Design the shaft that carries a removable rotor in a vacuum chamber with solvent vapour, at 1,400 rpm; 1,500 a year. With height zero at the top of the upper bearing, two 608 bearings (8 mm bore) and a spacer fill the 21 mm below. A magnet disc with an 8.02 mm bore, an M3 end screw and a set screw seats on the lower end at −39.5, bringing up to 0.56 N m and 50 N of downward pull. The rotor's hub sits at height 5, with a 12 mm bore and a groove 5 mm wide and 8 mm deep across its underside for the drive. A hand knob with an M6 stud, reaching down to height 22, clamps the hub at height 32. Drips must not fall on the bearing housing, 34 mm across, whose top is at height 2.

Solvent vapour and a sliding hub call for stainless steel, and nearly every surface is round, so it is turned.

The journal is 8.005 mm for a light press in the bearings. Its shoulder at height zero takes the downward pull, and a circlip groove below the stack holds the shaft in. Torsion is highest at the lower end's flat, about 16 × 560/(π × 7³) = 8 MPa, so strength is no issue.

Below the bearings the shaft eases to 7.98 mm for the disc, with a 13 mm long flat and an M3 end thread.

A 34 mm flange from height 3 to 5 seats the rotor and roofs the bearing housing. Above it, an 11.95 mm land centres the hub. The nose then tapers to 10.8 mm, so the rotor drops on easily. A 4 mm cross hole takes the drive pin.

The shaft stops at 28.5, below the clamping face, so the knob presses on the hub. Its stud engages 6.5 mm.

The part in build123d (millimetres):

```python
"""Spindle."""

from build123d import *

DECK_Z = 277
BOWL_H = 86
SEAT = 1 - BOWL_H
WELL_END = -122
BEARING_BORE = 8
BEARING_W = 7
JOURNAL_D = BEARING_BORE + 0.005  # k5
BUSH_D = 34
BUSH_TOP = 9
LIP_T = 2
SPACER_L = 7
STACK = 2 * BEARING_W + SPACER_L
STACK_LOW = BUSH_TOP - LIP_T - STACK
SHAFT_GROOVE = (7.6, 0.9)
SPINDLE_D, SPINDLE_TOP, SPINDLE_TAP, STUB_D, END_TAP = 11.95, 28.5, 10, 7.98, 8
FLANGE_D, FLANGE_LOW, FLANGE_TOP = BUSH_D, 3, 5  # seats the rotor, and roofs the bearing housing
LAND_END, NOSE_D, NOSE_LEAD = 10, 10.8, 1  # above its centring land the spindle tapers
DRIVE_PIN_D = 4
DRIVE_PIN_Z = 10.5
FLAT_X, FLAT_L = 3, 13
DISC_WEB = 3
AIR_GAP = 1.5
SEAT_Z, WELL_Z = DECK_Z + SEAT, DECK_Z + WELL_END
BEARING_Z = SEAT_Z + STACK_LOW
SPINDLE_Z = BEARING_Z + STACK
SPINDLE_END = WELL_Z + AIR_GAP + DISC_WEB - SPINDLE_Z
STUB_TOP = -STACK - 2.5  # below the circlip the journal is eased
CUT = Mode.SUBTRACT


def rod(d, z0, z1, mode=Mode.ADD):
    with Locations((0, 0, (z0 + z1) / 2)):
        Cylinder(d / 2, abs(z1 - z0), mode=mode)


def slab(w, l, z0, z1, mode=Mode.ADD):
    with Locations((0, 0, (z0 + z1) / 2)):
        Box(w, l, abs(z1 - z0), mode=mode)


def ring(d, bore, z0, z1):
    with BuildPart() as part:
        rod(d, z0, z1)
        rod(bore, z0, z1, CUT)
    return part.part


def turned(outline):
    """A body of revolution from its corners: (r, z), or (r, z, fillet)."""
    with BuildPart() as part:
        with BuildSketch(Plane.XZ) as section:
            Polygon(*[p[:2] for p in outline], align=None)
            for r, z, *radius in outline:
                if radius:
                    fillet(section.vertices().sort_by_distance((r, z, 0))[0], radius[0])
        revolve(axis=Axis.Z)
    return part.part


def spindle_outline():
    """Corners (d, z) from the lower end to the flange, and from the upper end to the flange."""
    return ([(STUB_D - 1, SPINDLE_END), (STUB_D, SPINDLE_END + 0.5), (STUB_D, STUB_TOP), (JOURNAL_D, STUB_TOP + 0.5), (JOURNAL_D, 0), (SPINDLE_D, 0), (SPINDLE_D, FLANGE_LOW), (FLANGE_D, FLANGE_LOW)],
            [(NOSE_D - 2 * NOSE_LEAD, SPINDLE_TOP), (NOSE_D, SPINDLE_TOP - 2 * NOSE_LEAD), (SPINDLE_D, LAND_END), (SPINDLE_D, FLANGE_TOP), (FLANGE_D, FLANGE_TOP)])


lower, upper = spindle_outline()
with BuildPart() as spindle:
    add(turned([(0, SPINDLE_END), *[(d / 2, z) for d, z in lower + upper[::-1]], (0, SPINDLE_TOP)]))
    add(ring(SPINDLE_D, SHAFT_GROOVE[0], -STACK - SHAFT_GROOVE[1], -STACK), mode=CUT)
    rod(6, SPINDLE_TOP - SPINDLE_TAP, SPINDLE_TOP, CUT)
    rod(3, SPINDLE_END, SPINDLE_END + END_TAP, CUT)
    with Locations((FLAT_X + 2, 0)):
        slab(4, BEARING_BORE, SPINDLE_END, SPINDLE_END + FLAT_L, CUT)
    with Locations(Location((0, 0, DRIVE_PIN_Z), (0, 90, 0))):
        Hole(DRIVE_PIN_D / 2)

result = spindle.part
```
